- Covers the cooling-air outlets on one side of an alternator's fan housing. It keeps fingers from the fan and lets the air out.
- 2,400 a year.
- Datum: the midpoint between the two outlets, on the housing's flat, upright side.
- Outlets: two openings, each 112 mm wide and 163 mm high, one above the other with a 20 mm bar between them, centred on the datum.
- Threads in the housing: four M5, 110 mm apart across and 378 mm apart in height.
- Room on the flat side: 75 mm from the datum toward the engine, 78 mm away from it, and 402 mm high.
- Air: about 0.15 m³/s through each guard, an estimate to be tested.
- Openings must be under 12 mm wide. Protection is IP23, outdoors.
- Hands touch the edges when the guard is taken off.

Air wants large openings and fingers want small ones, so the guard is filled with long, narrow slots.

Each slot is 7.5 mm wide, well under the 12 mm limit, and 42 mm long. Ten columns at 11.2 mm pitch span 108.3 mm and so fit the 112 mm outlets. Eight rows at 46 mm pitch run past the outlets' ends. The strips left are 3.7 mm between columns and 4 mm between rows.

About 0.022 m² stays open over the two outlets, some 60% of their area. The air then leaves at 0.15 / 0.022 = 6.8 m/s.

The plate is 134 × 396 mm in 2 mm S355, laser cut and left flat, since it lies on a flat face and needs no flange. Four 5.5 mm holes take the M5 screws. Cut edges get a 0.2 mm break for the hands that lift it off, and the plate is powder coated against weather. Spray through the slots is still to be tested.

CAD program (CadQuery, mm):

```python
"""Outlet guard."""

import cadquery as cq

BRUSHED_EDGE = 0.2
CLEAR = {3: 3.4, 4: 4.5, 5: 5.5, 6: 6.6, 8: 9, 10: 11, 12: 13.5, 16: 16.5}
GUARD_W = 134
GUARD_H = 396
GUARD_SCREW_GRID = (110, 378)
GUARD_T = 2
GUARD_SLOT, GUARD_PITCH, GUARD_COUNT = (42, 7.5), (11.2, 46), (10, 8)


def brush(part):
    """Breaks the edges between the two skins of a sheet and its cut faces."""
    return part.faces("|Z").edges().chamfer(BRUSHED_EDGE)


brushed = True

part = (
    cq.Workplane("XY")
    .rect(GUARD_W, GUARD_H)
    .extrude(GUARD_T)
    .edges("|Z")
    .fillet(3)
    .faces(">Z")
    .workplane()
    .rarray(*GUARD_PITCH, *GUARD_COUNT)
    .slot2D(*GUARD_SLOT, angle=90)
    .cutThruAll()
    .faces(">Z")
    .workplane()
    .rarray(*GUARD_SCREW_GRID, 2, 2)
    .hole(CLEAR[5])
)
if brushed:
    part = brush(part)

result = part
```
